Main chassis member of a 110 kg four-wheeled robot; 60 a year. Datum: floor z = 0, robot's centre x = y = 0.

- Four wheel housings bolt to its sides, whose outer faces are at x = ±190. Axles: y = ±235, z = 150. Pilot 62 mm, six M6 on an 82 mm circle. A reducer flange 96 mm across clamps from inside.
- Each wheel puts in 810 N in a shock, 105 mm outboard of the side.
- A deck lies on top at z = 224, held by M6 screws at x = ±167; y = ±360, ±180, 38, -32 and 108.
- Welded end walls stand at y = ±380 to ±383.
- Underside at z = 90. A 296 x 388 mm battery and the wheel drives go in from below. A drive moved 38 mm inward reaches x = 152.
- The belly cover, 356 x 750 mm, carries the 14 kg battery tray load on M5 screws.
- Outdoor use, wet floors.

The four axle seats must stay in line, and everything else hangs between them, so I fold one channel from a single 4.76 mm sheet: floor, two sides and two 36 mm flanges turned inward for the deck. 5052 takes the 6 mm inside bends and welds well to the end walls. The channel is 776 mm long, which leaves 5 mm beyond each wall for a fillet weld.

The axle holes are 62.4 mm, so the housings' pilots pass with 0.2 mm a side. The wall is clamped between two flanges there, which spreads the wheel's moment.

The belly opening is 306 x 696 mm. Its half width of 153 mm just lets a drive down once it has moved inward. Round it are 18 holes for M5 rivet nuts, and the flanges have 14 for M6 clinch nuts. Most of these small holes lie near the bends, so they are drilled after bending. The edges of the ends and the opening are broken afterwards, for the hands that reach in.

The model, in OpenSCAD:

```openscad
// Tub.

$fn = 96;
eps = 0.1;

// Holes spaced evenly on a bolt circle.
function ring(count, circle, first = 0) =
    [for (k = [0 : count - 1]) let (t = first + 360 * k / count) circle / 2 * [cos(t), sin(t)]];

// Four holes at the corners of a rectangle.
function four(x, y) = [[x, y], [-x, y], [-x, -y], [x, -y]];

CLEAR_6 = 6.6;
CLINCH_6 = 8.7;     // self-clinching nut: shank
RIVET_NUT_5 = 7;    // hole
TYRE_D = 300;
WHEELBASE = 470;
AXLE_Z = TYRE_D / 2;
COLUMN_Y = 38;
BELLY_Z = 90;
TUB_HALF = 190;
TUB_END = 388;
TUB_TOP = 224;
TUB_FLANGE = 36;
TUB_T = 4.76;
TUB_BEND_R = 6;
FLOOR_Z = BELLY_Z + TUB_T;
BELLY_OPENING = [306, 696, 12];
TRAY_BOLTS = [for (c = [[167, 60], [167, 180], [167, 300], [120, 363]]) each four(c[0], c[1])];
TRAY_HANGERS = [[0, -363], [0, 363]];
TRAY_SCREWS = concat(TRAY_BOLTS, TRAY_HANGERS);
BOLT_X = 167;
DECK_BOLTS_Y = [-360, -180, COLUMN_Y, 180, 360];
FOOT_BOLTS_Y = [-70, 70];
DECK_BOLTS = [for (s = [-1, 1], y = DECK_BOLTS_Y) [s * BOLT_X, y]];
FOOT_BOLTS = [for (s = [-1, 1], y = FOOT_BOLTS_Y) [s * BOLT_X, y]];
TUB_NUTS = concat(DECK_BOLTS, [for (p = FOOT_BOLTS) p + [0, COLUMN_Y]]);
HOUSING_BOLTS = ring(6, 82, 30);
HOUSING_PILOT = 62;
TUB_AXLE_HOLE = HOUSING_PILOT + 0.4;

// Holes going down from z = 0.
module hole(points, d, depth) {
    for (p = points)
        translate([p[0], p[1], -depth - eps])
            cylinder(d = d, h = depth + 2 * eps);
}

module rounded(width, length, radius) {
    offset(r = radius)
        square([width - 2 * radius, length - 2 * radius], center = true);
}

module tub_section() {
    lip = TUB_HALF - TUB_FLANGE;
    height = TUB_TOP - BELLY_Z;
    difference() {
        translate([0, BELLY_Z + height / 2])
            difference() {
                rounded(2 * TUB_HALF, height, TUB_BEND_R + TUB_T);
                rounded(2 * (TUB_HALF - TUB_T), height - 2 * TUB_T, TUB_BEND_R);
            }
        // open top between the flanges
        translate([-lip, TUB_TOP - TUB_T - 1])
            square([2 * lip, TUB_T + 2]);
    }
}

module tub() {
    difference() {
        rotate([90, 0, 0])
            linear_extrude(height = 2 * TUB_END, center = true)
                tub_section();

        for (side = [-1, 1], end = [-1, 1])
            translate([side * TUB_HALF, end * WHEELBASE / 2, AXLE_Z])
                rotate([0, side * 90, 0]) {
                    hole([[0, 0]], TUB_AXLE_HOLE, TUB_T);
                    hole(HOUSING_BOLTS, CLEAR_6, TUB_T);
                }

        translate([0, 0, TUB_TOP])
            hole(TUB_NUTS, CLINCH_6, TUB_T);

        translate([0, 0, BELLY_Z - eps])
            linear_extrude(height = TUB_T + 2 * eps)
                rounded(BELLY_OPENING[0], BELLY_OPENING[1], BELLY_OPENING[2]);

        translate([0, 0, FLOOR_Z])
            hole(TRAY_SCREWS, RIVET_NUT_5, TUB_T);
    }
}

tub();
```
